Design the cross member that joins two float hulls to a central pillar on an underwater vehicle; eight are needed a year. Measured from the vehicle's middle and the hull axes' level, the hulls lie 350 mm to each side, and each hangs on two plates that stand 60 mm apart, face to face, with M8 bolts through both at 300 and 330 mm out and 120 mm down. The aluminium pillar is 56 mm wide and is crossed in the middle; plastic fairings 44 mm high lie on the front and rear faces, 125 mm down, with M4 screws at 70 and 200 mm to each side. Each end carries up to 600 N up or down in sea water, must stay inboard of the hull's centre plane at 350 mm, and may hang no lower than 160 mm.

The plates stand 60 mm apart, so a box section 60 mm wide fills the gap and both bolt up flat. I make it 50 mm high with 4 mm walls, so the 44 mm fairings don't stand out above or below it. The bolts hold the hull stiffly, so its 600 N act in its centre plane at 350 mm, and the lever to the pillar's side is 322 mm: 193 N m on a section modulus of 11,700 mm3, or 16.5 MPa. That leaves room for the softening beside a weld.

It is 690 mm long, so each end stops 5 mm short of the hull's centre plane. The M8 holes are 14.2 mm and lie 5 mm above the middle; they take welded-in tubes that keep the bolts from crushing the box. The fairings' M4 holes are on the middle line, where bending is least.

Stock 6061 section, sawn and drilled in a jig, welds to the pillar and needs no tooling.

The part in CadQuery (millimetres):

```python
"""Beam. The origin is its own middle, 125 mm below the hull axes' level; x runs along it, and z up."""

import cadquery as cq


def both_sides(*spots):
    return [(side * x, y) for x, y in spots for side in (-1, 1)]


HULL_X = 350
BEAM_LONG, BEAM_WIDE, BEAM_HIGH, BEAM_WALL, BEAM_Z = 690, 60, 50, 4, -125
BULKHEAD_BOLTS = (20, 50)
BULKHEAD_Z = -120
FAIRING_SCREWS = (70, 200)
CRUSH_OD = {6: 12, 8: 14}
CRUSH_PLAY = 0.2


def rounded_bar(length, wide, high, r):
    return cq.Workplane("XY").box(length, wide, high).edges("|X").fillet(r)


def box_section(wide, high, wall, r, length):
    bore = rounded_bar(length, wide - 2 * wall, high - 2 * wall, r - wall)
    return rounded_bar(length, wide, high, r).cut(bore)


BEAM_BOLTS = both_sides(*[(HULL_X - x, BULKHEAD_Z - BEAM_Z) for x in BULKHEAD_BOLTS])


def make_beam():
    side = cq.Workplane("XZ", origin=(0, -BEAM_WIDE / 2, 0))
    return (
        box_section(BEAM_WIDE, BEAM_HIGH, BEAM_WALL, BEAM_WALL + 1, BEAM_LONG)
        .copyWorkplane(side)
        .pushPoints(BEAM_BOLTS)
        .hole(CRUSH_OD[8] + CRUSH_PLAY)
        .copyWorkplane(side)
        .pushPoints(both_sides(*[(x, 0) for x in FAIRING_SCREWS]))
        .hole(4)
    )


result = make_beam()
```
